A cable harness 26 mm across passes under a robot's elbow and has to be held there, so that it does not swing or rub when the arm moves. The elbow offers one M5 thread, 12 mm deep, in a flat pad that faces down; the harness crosses from side to side, with its centre 43 mm behind the thread and 40 mm below the pad. If it snags, it can pull with 120 N in any direction across its length; the place is open to dust and splashes, and 300 pieces a year are needed.

One screw and one harness call for one bent strip, 16 mm wide and 4 thick. The foot lies on the pad and the leg hangs down, leaning 20° backward. The lean brings it to about 2 mm from the harness; a leg square to the pad would hang some 17 mm away. Two 4.5 mm holes, 34 mm apart, lie on either side of the harness's centre for cable ties.

The worst pull acts 57 mm from the screw. Across the 5.5 mm screw hole, the weakest section, it gives 120 × 57 / 28 mm³ = 244 MPa. Mild steel would yield at 235, so I take S355.

The strip is cut by laser and bent once, with a 4 mm inside radius. The screw hole's edge is only 4 mm from the start of the bend, so it is drilled afterwards and stays round. Then all edges are broken, since the harness and its ties bear on them, and the strap is painted against rust.

The model, in CadQuery:

```python
"""Cable strap, drawn upside down: the origin is the middle of the screw hole on the pad's face, z points down from the pad, and x forward."""

import math
import cadquery as cq

CLEAR = {3: 3.4, 4: 4.5, 5: 5.5, 6: 6.6, 8: 9, 10: 11, 12: 13.5, 16: 17.5}


def polar(r, angle, at=(0, 0)):
    return at[0] + r * math.cos(math.radians(angle)), at[1] + r * math.sin(math.radians(angle))


LEAN = 20
STRAP_T = 4
STRAP_W = 16

STRAP_KNEE = (-11, STRAP_T / 2)
STRAP_LINE = [(11, STRAP_T / 2), STRAP_KNEE, polar(80, 90 + LEAN, STRAP_KNEE)]
STRAP_TIES = (34, 68)  # holes for cable ties, along the last leg

# the bend: inside radius, outside radius and centre
inside, outside = STRAP_T, 2 * STRAP_T
reach = (inside + STRAP_T / 2) / math.tan(math.radians((90 + LEAN) / 2))
bend = (STRAP_KNEE[0] + reach, outside)
back, middle = 180 + LEAN, 225 + LEAN / 2

front, tip = STRAP_LINE[0][0], STRAP_LINE[-1]

strap = (
    cq.Workplane("XZ")
    .moveTo(front, 0)
    .lineTo(bend[0], 0)
    .threePointArc(polar(outside, middle, bend), polar(outside, back, bend))
    .lineTo(*polar(STRAP_T / 2, back, tip))
    .lineTo(*polar(STRAP_T / 2, LEAN, tip))
    .lineTo(*polar(inside, back, bend))
    .threePointArc(polar(inside, middle, bend), (bend[0], STRAP_T))
    .lineTo(front, STRAP_T)
    .close()
    .extrude(STRAP_W / 2, both=True)
)

# screw hole
strap = (
    strap.copyWorkplane(cq.Workplane("XY", origin=(0, 0, STRAP_T)))
    .pushPoints([(0, 0)])
    .hole(CLEAR[5])
)

# cable tie holes, from the front face of the leg
x, z = polar(STRAP_T / 2, LEAN, STRAP_KNEE)
along = polar(1, 90 + LEAN)
leg = cq.Plane(origin=(x, 0, z), xDir=(along[0], 0, along[1]), normal=(along[1], 0, -along[0]))
result = (
    strap.copyWorkplane(cq.Workplane(leg))
    .pushPoints([(u, 0) for u in STRAP_TIES])
    .hole(4.5)
)
```
